The rear outer skin of a round robot vacuum cleaner, 60,000 a year. It is seen from all sides, comes in each brand's colour and lets the exhaust out. Datum: floor under the body's centre, x rearward, z up.

- Below: the chassis wall, radius about 164, ends at z = 46.5 up to x = 52, slopes down, and ends at z = 24 from x = 92.
- Above: a silver frame, rear edge x = 120.5, half width 121, lower edge z = 68.
- In front: a bumper whose edge runs along x = -4.8 + (|y| - 164.1) tan 28° and moves 4 mm rearward.
- Inside: deck cups at (6, ±150), (62, ±132) and (134, ±47), about 5.4 across at their floors, z = 61.5, with 2.4 mm holes from below.
- Air: arrives from a 460 mm² opening, between walls at y = ±112 that end at radius 161.3.

A large visible skin in changing colours suits moulded ABS, painted afterwards. The wall is 2.5 mm thick and leans 1° so that it leaves the mould. Its inner face passes the exhaust walls with a gap of about 1 mm or less, so little air escapes sideways.

The front edge follows the bumper's slant, far enough behind it to clear the 4 mm of travel. The opening for the frame is 0.3 mm larger all round.

The exhaust leaves through 43 slots in five rows, each 2.2 mm high. Together they open about 1,700 mm², more than three times the feeding opening, so the air slows down. All slots are cut parallel to x, although the wall is round, so one slide can form them all.

Six bosses reach down into the deck's cups and take 2.2 mm thread-forming screws from below. No screw shows outside.

The model, in FreeCAD:

```python
"""Top shell."""

import math

import FreeCAD as App
import Part
from FreeCAD import Vector

DRAFT = 1
CORE_DRAFT = 0.6
WALL = 2.5
SEAM_GAP = 0.3
BOSS = 4.8
PILOT = 1.7
BELLY, TOP = 10, 78
SHELL_R, CREASE_Z = 164.1, 60
DOME = [(0.8, 62.2), (4.5, 65.6), (14, 69.9), (29, 72.8), (54, 74.6)]  # distance in from the rim, height
SEAM = [(52, 46.5), (92, 24)]  # the painted shell sweeps down between these corners
SPLIT_X, SPLIT_SLANT = 2.5, 28  # where the shell ends at the rim, and its edge's slant
VENT_TOP, VENT_STEP, VENT_H, VENT_PITCH, VENT_SPAN = 51, 5.5, 2.2, 8.8, 6.8  # pitch and span in degrees
VENT_ROWS = [9, 10, 9, 8, 7]
BEZEL = (-125.5, 120.5, 121, 440, 480, 480, 39, 37)
WIDEST_X = -4
DECK = 68
CUP_Z = 61.5  # the bosses of shell and bezel stand in cups of the deck
SHELL_BOSSES = [(6, 150), (62, 132), (134, 47)]
FAR = 200


def tan(degrees):
    return math.tan(math.radians(degrees))


def pair(*points):
    """Each point on the left, then on the right."""
    return [(x, side * y) for x, y in points for side in (-1, 1)]


def poly(*points):
    return Part.Face(Part.makePolygon([*points, points[0]]))


def bowed(sizes, z, grow=0):
    """The outline of lid or bezel: four bowed sides and four round corners."""
    front, rear, half, front_bow, side_bow, rear_bow, front_corner, rear_corner = sizes
    side, corners = Vector(WIDEST_X, half - side_bow, 0), []
    for centre, bow, corner, way in ((Vector(rear - rear_bow, 0, 0), rear_bow, rear_corner, -1), (Vector(front + front_bow, 0, 0), front_bow, front_corner, 1)):
        a, b, d = bow - corner, side_bow - corner, side - centre
        turn = math.degrees(math.acos((a * a + d.Length ** 2 - b * b) / (2 * a * d.Length)))
        middle = centre + App.Rotation(Vector(0, 0, 1), -way * turn).multVec(d) * (a / d.Length)
        end, flank = (middle - centre).normalize(), (middle - side).normalize()
        corners.append([middle + v * ((corner + grow) / v.Length) for v in (end, end + flank, flank)])
    right = [*corners[0], Vector(WIDEST_X, half + grow, 0), *corners[1][::-1]]
    points = [*right, Vector(front - grow, 0, 0), *[Vector(p.x, -p.y, 0) for p in right[::-1]], Vector(rear + grow, 0, 0), right[0]]
    points = [Vector(p.x, p.y, z) for p in points]
    arcs = [Part.Arc(*points[k:k + 3]).toShape() for k in range(0, len(points) - 1, 2)]
    return Part.Face(Part.Wire(arcs))


def dome(rim, inset=0):
    """The body of the top: a wall with draft, a small facet at the crease, and the crown."""
    # The profile lies on the -x side, so that the revolved faces have their seam at the front
    crown = [Vector(-(rim - inset - back), 0, z - inset * (0.5 if k == 0 else 0.85 if k == 1 else 1)) for k, (back, z) in enumerate(DOME)]
    foot = rim - inset + CREASE_Z * tan(DRAFT)
    spline = Part.BSplineCurve()
    spline.interpolate(crown)
    rest = Part.makePolygon([
        crown[-1],
        Vector(0, 0, crown[-1].z),
        Vector(0, 0, 0),
        Vector(-foot, 0, 0),
        Vector(-(rim - inset), 0, CREASE_Z),
        crown[0],
    ])
    profile = Part.Face(Part.Wire([spline.toShape(), *rest.Edges]))
    return profile.revolve(Vector(0, 0, 0), Vector(0, 0, 1), 360)


def below_seam():
    """All that lies under the seam between chassis and shell."""
    (x0, z0), (x1, z1) = SEAM
    outline = [(-FAR, -FAR), (FAR, -FAR), (FAR, z1), (x1, z1), (x0, z0), (-FAR, z0)]
    body = poly(*[Vector(x, -FAR, z) for x, z in outline]).extrude(Vector(0, 2 * FAR, 0))
    for corner, radius in ((x0, 25), (x1, 70)):
        edges = [e for e in body.Edges if abs(e.CenterOfMass.x - corner) < 1 and abs(e.CenterOfMass.y) < 1]
        body = body.makeFillet(radius, edges)
    return body


def behind_split(x):
    """The rear half, whose edges slant out to the rim at x."""
    edge = [(x + (y - SHELL_R) * tan(SPLIT_SLANT), y) for y in (100, FAR)]
    outline = [*edge, (FAR, FAR), (FAR, -FAR), *[(x, -y) for x, y in edge[::-1]]]
    # Leaning the prism to the rear gives both slanted edges their draft
    height = TOP - BELLY
    lean = height * tan(DRAFT) / math.cos(math.radians(SPLIT_SLANT))
    return poly(*[Vector(x, y, BELLY) for x, y in outline]).extrude(Vector(lean, 0, height))


def vents():
    slots = []
    for row, count in enumerate(VENT_ROWS):
        for k in range(count):
            y0, y1 = [SHELL_R * math.sin(math.radians((k - (count - 1) / 2) * VENT_PITCH + end * VENT_SPAN / 2)) for end in (-1, 1)]
            z = VENT_TOP - row * VENT_STEP
            slot = Part.makeBox(FAR - 100, y1 - y0, VENT_H, Vector(100, y0, z - VENT_H / 2))
            edges = [e for e in slot.Edges if e.BoundBox.XLength > 1]
            slots.append(slot.makeFillet(VENT_H / 2 - 0.2, edges))
    return slots


def hanging_bosses(points, skin):
    """Screw bosses from under a skin down into the deck's cups."""
    bosses = []
    boss_r, height = (BOSS + 0.4) / 2, TOP - CUP_Z
    # Cored holes for thread-forming screws; their draft leaves PILOT as the mean
    pilot_r, depth = (PILOT + 0.08) / 2, 6
    for x, y in points:
        mouth = Vector(x, y, CUP_Z)
        boss = Part.makeCone(boss_r - height * tan(DRAFT), boss_r, height, mouth)
        pilot = Part.makeCone(pilot_r, pilot_r - depth * tan(CORE_DRAFT), depth, mouth)
        bosses.append(boss.common(skin).cut(pilot))
    return bosses


shell = dome(SHELL_R).cut(dome(SHELL_R, WALL))
shell = shell.cut(below_seam())
shell = shell.common(behind_split(SPLIT_X - 0.7))
shell = shell.cut(bowed(BEZEL, DECK, SEAM_GAP).extrude(Vector(0, 0, TOP - DECK)))
shell = shell.cut(vents())
shell = shell.fuse(hanging_bosses(pair(*SHELL_BOSSES), dome(SHELL_R, 1)))

result = shell.removeSplitter()
Part.show(result)
```
